The rear lid of a robot's spring drum has a 40 mm opening in its middle. During assembly a jack screw goes in there to hold the springs; afterwards the opening has to be covered.

- The lid's outer face is flat, with four M6 threads on a 72 mm circle round the opening.
- Inside, a screw head 24 mm across moves with the springs and comes to 6 mm below that face.
- An 8 mm breather hole in the lid, 64 mm from the centre, must stay open.
- The cover must come off for service with the drum in place.
- It carries no load except knocks, and is seen from outside.
- Surroundings: factory dust and splashes.
- Needed: 1,500 a year.

A flat inner face is enough, since the moving screw head stops 6 mm short of it. The cap only has to span the opening and its screws without reaching the breather, whose near edge is 60 mm from the centre. A disc of 94 mm ends at 47 mm, which leaves 13 mm free and 7.7 mm of metal outside the screw holes.

It is 5 mm thick, stiff against knocks, with four 6.6 mm holes for M6 screws. A boss of 32 mm stands another 5 mm out in the middle.

The disc and its boss are turned in C45 from a sawn slug, then the holes are drilled and the cap is painted. Four screws from outside free it for service.

The model, in FreeCAD:

```python
"""Drum cap."""

import math
import FreeCAD as App
import Part
from FreeCAD import Vector

CLEARANCE = {3: 3.4, 4: 4.5, 5: 5.5, 6: 6.6, 8: 9, 10: 11, 12: 13.5, 16: 17.5, 20: 22}


def polar(radius, angle):
    return radius * math.cos(math.radians(angle)), radius * math.sin(math.radians(angle))


def circle_of(radius, count, start=0):
    return [polar(radius, start + 360 * k / count) for k in range(count)]


DRUM_CAP = (94, 5)
DRUM_CAP_BOSS = (32, 5)
DRUM_CAP_HOLES = [Part.makeCylinder(CLEARANCE[6] / 2, DRUM_CAP[1], Vector(x, y, 0)) for x, y in circle_of(36, 4, 45)]

boss = Part.makeCylinder(DRUM_CAP_BOSS[0] / 2, DRUM_CAP_BOSS[1], Vector(0, 0, DRUM_CAP[1]))
top = DRUM_CAP[1] + DRUM_CAP_BOSS[1]
boss = boss.makeFillet(1, [e for e in boss.Edges if abs(e.CenterOfMass.z - top) < 1e-6])

cap = Part.makeCylinder(DRUM_CAP[0] / 2, DRUM_CAP[1])
cap = cap.fuse(boss).removeSplitter()
cap = cap.cut(DRUM_CAP_HOLES)

result = cap
Part.show(result)
```
